A coloured trim for the outer face of a mower's drive wheel. It carries no load but must stay on through a season of knocks, wet grass and sun.

From the wheel's centre and flat outer face:
- Six flat spokes, 60° apart, about 30 mm wide, with hollows between them that end at a radius of 83 mm.
- A flat rim from 83 to 97 mm.
- Six openings, 3.1 x 7 mm, midway between the spokes, with their outer edge at a radius of 89.8 mm. Behind each, an edge faces inward to the mower, 9 mm below the face.
- A hub cap covers the centre out to 24 mm.
- It may stand up to 8 mm proud.
- Fitted by hand without tools; 120,000 a year.

One ring that visits all six spokes needs a single part and a single push, where six badges would need six. I mould it in coloured ASA, which holds its colour in sun and needs no paint.

The band is 2 mm thick. It runs round the rim at a radius of 85 to 89.5 mm, on the flat outside the hollows. At each spoke it dips inward to a radius of 31 mm, clear of the hub cap. The dips are 24 mm wide, so they lie fully on the 30 mm spokes. Five are U-shaped, 3.5 mm wide at the sides and open toward the rim. The sixth is filled, and the plastic enters there. One gate is not enough: to the far side the plastic would run about 460 mm, 230 times the band's thickness, and ASA usually fills 150 to 200 times. The mould needs three gates 120° apart, at the inner ends of this dip and two others, fed from the ring's open middle. The longest run is then about 180 mm. The model does not show these gates yet.

Six hooks, 5.5 mm wide at the barb and 1.8 mm thick, go through the openings and catch on the edges 9 mm down. Each bends about 0.6 mm on the way in, a strain near 2%, which ASA takes once at assembly.

The openings set the hooks' width, as the stems widen toward the root. From 5.5 mm at the barb they grow to 6.64 mm at the wheel's face, with 0.18 mm free on each side. Hooks 6 mm wide at the barb would be 7.14 mm wide at the face, 0.14 mm more than the openings, and would wedge 1.1 mm short of home, before the barbs catch.

The part in CadQuery (millimetres):

```python
"""Wheel insert."""

import math
import cadquery as cq

LEAST_DRAFT = 0.6
SHUT_OFF = 3
HOOK_T, BARB = 1.8, 0.7
SPOKES = 6
INSERT_R = 89.5
CATCH_DEEP = 9


def tan(degrees):
    return math.tan(math.radians(degrees))


def hook(length, width, t=HOOK_T):
    """A snap hook that hangs from z = length. Its barb points to +x and catches at z = 0; its stem widens toward the root, as does the steel that forms the barb."""
    lean, flare = length * tan(LEAST_DRAFT), length * tan(SHUT_OFF + LEAST_DRAFT)

    def level(x0, x1, w, z):
        return cq.Wire.makePolygon(
            [cq.Vector(x0, -w / 2, z), cq.Vector(x1, -w / 2, z), cq.Vector(x1, w / 2, z), cq.Vector(x0, w / 2, z)],
            close=True,
        )

    stem = cq.Solid.makeLoft([level(-t, 0, width, 0), level(-t - lean, -lean, width + 2 * flare, length)], True)
    barb = cq.Solid.makeLoft([level(-t + 0.1, -0.6, width - 0.2, -3.6), level(-t, BARB, width, -0.6), level(-t, BARB, width, 0)], True)
    return stem.fuse(barb)


def spoke(half, start, end, thick=2):
    """A spoke along +x, round at its inner end."""
    return (
        cq.Workplane("XY")
        .moveTo(end, -half)
        .lineTo(start + half, -half)
        .threePointArc((start, 0), (start + half, half))
        .lineTo(end, half)
        .close()
        .extrude(thick)
    )


def make_wheel_insert():
    """One band round the six spokes; the first spoke is filled."""
    trim = cq.Workplane("XY").circle(INSERT_R).circle(INSERT_R - 4.5).extrude(2)
    for k in range(SPOKES):
        trim = trim.union(spoke(12, 31, INSERT_R - 2).rotate((0, 0, 0), (0, 0, 1), k * 360 / SPOKES))
    for k in range(1, SPOKES):
        trim = trim.cut(spoke(8.5, 42, INSERT_R + 4).rotate((0, 0, 0), (0, 0, 1), k * 360 / SPOKES))

    for r, radius in ((INSERT_R, 5), (INSERT_R - 4.5, 2)):
        trim = (
            trim.edges("|Z")
            .filter(lambda e: abs(math.hypot(e.Center().x, e.Center().y) - r) < 0.01 and abs(e.Center().y) > 1)
            .fillet(radius)
        )

    snap = hook(CATCH_DEEP + 0.6, 5.5)  # their wider roots still pass the wheel's 7 mm openings
    hooks = (
        cq.Workplane("XY", origin=(0, 0, -CATCH_DEEP - 0.05))
        .polarArray(INSERT_R + 0.2, 180 / SPOKES, 360, SPOKES)
        .eachpoint(lambda loc: snap.moved(loc))
    )
    return trim.union(hooks)


result = make_wheel_insert()
```
